The long wall of an oil tank is a thin finned panel between a stiff pan below and a stiff collar above, and upright ribs outside must tie the two together and back the panel, each against about 12 kN in the 0.35 bar test (0.035 N/mm² x 397 x 880 mm). With heights from the plinth and depths from the outer faces of pan and collar, which are flush, the pan ends at 275 mm, the 1.6 mm panel laps over pan and collar from 265 to 1,165 mm with a weld along each edge, and the rim's underside lies at 1,222 mm and reaches 57 mm out. A rib stands midway between two fins that are 40.8 mm apart and can each bulge 8 mm toward it; 1,600 are needed a year for outdoor service.

A rib has to be stiff outward but thin sideways, so it is a plate on edge, 8 mm thick and 70 mm deep. It leaves 16.4 mm to each fin, twice the fin's bulge.

Over the panel its depth is 68.4 mm. If it carried the 12 kN alone, held only at its ends, the stress would be 12,200 x 880 / 8 / (8 x 68.4² / 6) = 215 MPa, under the steel's 235. The fins share the load, so the real figure is lower.

The back edge is cut away by 1.6 mm over the panel's 900 mm, so the rib touches pan, panel and collar together. Scallops of 6 mm radius let it pass the two seams without sitting on their welds.

It is 1,032 mm tall. The foot tapers to 6 mm, which leads the force gradually into the pan, and the top narrows to the rim's 57 mm. Lasered S235 plate gives the recess, scallops and tapers in one cut.

CAD program (build123d, mm):

```python
"""Wall rib. Stands between two fins and ties the rim to the pan; it is let in over the panel and scalloped over its seams.

Drawn lying flat: x runs outward from the face of pan and collar, y upward from the rib's foot, which is 190 mm above the plinth, and z through the plate.
"""

from build123d import *

BASE_H = 100
PAN_H = 175
PANEL_H = 900
PANEL_T = 1.6
PANEL_LAP = 10
PANEL_Z = BASE_H + PAN_H - PANEL_LAP
COLLAR_Z, COLLAR_H, COLLAR_T = PANEL_Z + PANEL_H - PANEL_LAP, 67, 6
RIM_Z = COLLAR_Z + COLLAR_H
RIM_W = 63
RIM_OUT = RIM_W - COLLAR_T
RIB_Z = 190
RIB_W = 70
RIB_T = 8
RIB_TAPER = 60
RIB_TOE = 6
RIB_SCALLOP = 6


def outline(points, plane=Plane.XY):
    """A closed sketch through (u, v) points; a third number rounds that corner."""
    with BuildSketch(plane) as s:
        Polygon(*[p[:2] for p in points], align=None)
        for u, v, radius in (p for p in points if len(p) == 3):
            fillet(s.vertices().sort_by_distance((u, v, 0))[0], radius)
    return s.sketch


top, low = RIM_Z - RIB_Z, PANEL_Z - RIB_Z
with BuildPart() as p:
    with BuildSketch():
        add(outline([(0, 0), (RIB_TOE, 0), (RIB_W, RIB_TAPER), (RIB_W, top - RIB_TAPER), (RIM_OUT, top), (0, top)]))
        with Locations((0, low)):
            Rectangle(PANEL_T, PANEL_H, align=Align.MIN, mode=Mode.SUBTRACT)
        with Locations((0, low), (0, low + PANEL_H)):
            Circle(RIB_SCALLOP, mode=Mode.SUBTRACT)
    extrude(amount=RIB_T)

result = p.part
```
